This inner wall holds the gauges and gas unions of a bench instrument, behind a removable front cover. In mm, x runs back, y left and z up from the case's front right corner at bench level.

- The cover's back is x 1.5. Its left edge bends back from y 226, and is at y 229 outside. Base, deck and partition are at z 9.5, z 386 and y 86.
- M3 screws enter through the base at x/y 13.5/105 and 13.5/180, and through the deck at 18.5/180 and 18.5/210. The partition is threaded M3 at x 13.5, z 150 and 335.
- At y/z: M7 unions 201.5/373.5, 201.5/354.5, 201.5/323; gauge cases, 41 mm, 194/231, 194/161.
- Two press-in receptacles, 11.1 mm, at 134/126.3 and 134/353.6 take the cover's studs. These clamp 3 mm in all, half of it cover, at 80 N each.
- A display, 125 × 58, centred at 156.5/59.5, tilts out 15° at the bottom, about a pivot at x 10, z 82.5. A 15 × 3 tab hangs under it.

500 a year.

The studs clamp 3 mm and the cover takes half, so the wall is 1.5 mm sheet: DC01 steel, punched, bent and powder coated.

Its flanges all turn back, which leaves the front flat for the cover. The bottom and right ones are 20 mm long. The top one is 25 mm, because the deck's screws lie 17 mm behind the front face. A 20 mm flange would end only 3 mm past their centres. Screws from base and deck need threads here, so those holes have drawn collars, 2.8 mm deep in place of 1.5 mm. The partition has its own threads, so the right flange has plain 4.2 mm holes. It runs only from z 135 to 350, past both screws.

The receptacle holes are 11 mm, a press fit for 11.1 mm. Gauges get 41.5 mm and unions 7.2 mm. The display window leaves 1 mm at the sides and below, and 3 mm above, since the display's top edge rises as it tilts. A notch under it clears the tab.

The model, in OpenSCAD:

```openscad
// Front wall.

$fn = 96;

WIDTH = 229;
T = 1.5;     // sheet
BEND = 1.5;  // its inner bend radius
CORNER = T + BEND;
FLANGE = 20;
EDGE = 12;
FOOT_H = 8;
WAIST = 389;
FLOOR = FOOT_H + T;
DECK = WAIST - T;
CEILING = DECK - T;
WALL_Y = 86;
COLLAR_H = 1.3;
PANEL_CLEAR = 4.2;
STUD_ZS = [126.3, 353.6];
CATCH_HOLE = 11;
STUD_Y = 134;
UNION_Y = 201.5;
UNION_THREAD = 7;
UNION_ZS = [373.5, 354.5, 323];  // vent, purge and drain
GAUGE_CASE = 41;
GAUGE_Y = 194;
GAUGE_ZS = [231, 161];
BEZEL_Y = 156.5;
BEZEL_Z = 59.5;
BEZEL_W = 125;
BEZEL_H = 58;
TAB_W = 15;
TAB_T = 3;
FRONT_FOOT_YS = [105, 180];
FRONT_WALL_ZS = [150, 335];
FRONT_DECK_YS = [180, 210];
RIGHT_FLANGE = [135, 350];  // from, to

LEFT_Y = WIDTH - CORNER;
eps = 0.01;

// A bend with a leg along x that ends at length, outside.
module fold(length) {
    intersection() {
        translate([CORNER, CORNER])
            difference() {
                circle(CORNER);
                circle(BEND);
            }
        square(CORNER);
    }
    translate([CORNER, 0])
        square([length - CORNER, T]);
    // lap into the flat sheet
    translate([0, CORNER])
        square([T, 1]);
}

module sheet() {
    translate([T, WALL_Y + CORNER, FLOOR + CORNER])
        cube([T, LEFT_Y - WALL_Y - CORNER, CEILING - FLOOR - 2 * CORNER]);

    // top flange
    translate([T, LEFT_Y - CORNER, CEILING])
        rotate([90, 0, 0])
            linear_extrude(LEFT_Y - WALL_Y - 2 * CORNER)
                mirror([0, 1]) fold(FLANGE + 5);

    // bottom flange
    translate([T, LEFT_Y - CORNER, FLOOR])
        rotate([90, 0, 0])
            linear_extrude(LEFT_Y - WALL_Y - 2 * CORNER)
                fold(FLANGE);

    // right flange
    translate([T, WALL_Y, RIGHT_FLANGE[0]])
        linear_extrude(RIGHT_FLANGE[1] - RIGHT_FLANGE[0])
            fold(FLANGE);
}

// Places on the outside of the flanges, with z into the case.
module collar_places() {
    for (y = FRONT_FOOT_YS)
        translate([T + EDGE, y, FLOOR]) children();
    for (y = FRONT_DECK_YS)
        translate([T + EDGE + 5, y, CEILING]) mirror([0, 0, 1]) children();
}

// Drawn collar, tapped M3.
module collar() {
    translate([0, 0, T / 2])
        cylinder(d = 3 + T, h = T / 2 + COLLAR_H);
}

module front_hole(y, z, d) {
    translate([T - eps, y, z])
        rotate([0, 90, 0])
            cylinder(d = d, h = T + 2 * eps);
}

module display_window() {
    low = BEZEL_Z - BEZEL_H / 2;
    translate([0, BEZEL_Y - BEZEL_W / 2 - 1, low - 1])
        cube([CORNER + eps, BEZEL_W + 2, BEZEL_H + 4]);
    translate([0, BEZEL_Y - TAB_W / 2 - 1, low - TAB_T - T])
        cube([CORNER + eps, TAB_W + 2, TAB_T + T]);
}

difference() {
    union() {
        sheet();
        collar_places() collar();
    }

    for (z = UNION_ZS) front_hole(UNION_Y, z, UNION_THREAD + 0.2);
    for (z = GAUGE_ZS) front_hole(GAUGE_Y, z, GAUGE_CASE + 0.5);
    for (z = STUD_ZS) front_hole(STUD_Y, z, CATCH_HOLE);

    collar_places()
        translate([0, 0, -eps])
            cylinder(d = 3, h = T + COLLAR_H + 2 * eps);

    // front wall screws
    for (z = FRONT_WALL_ZS)
        translate([T + EDGE, WALL_Y + T + eps, z])
            rotate([90, 0, 0])
                cylinder(d = PANEL_CLEAR, h = T + 2 * eps);

    display_window();
}
```
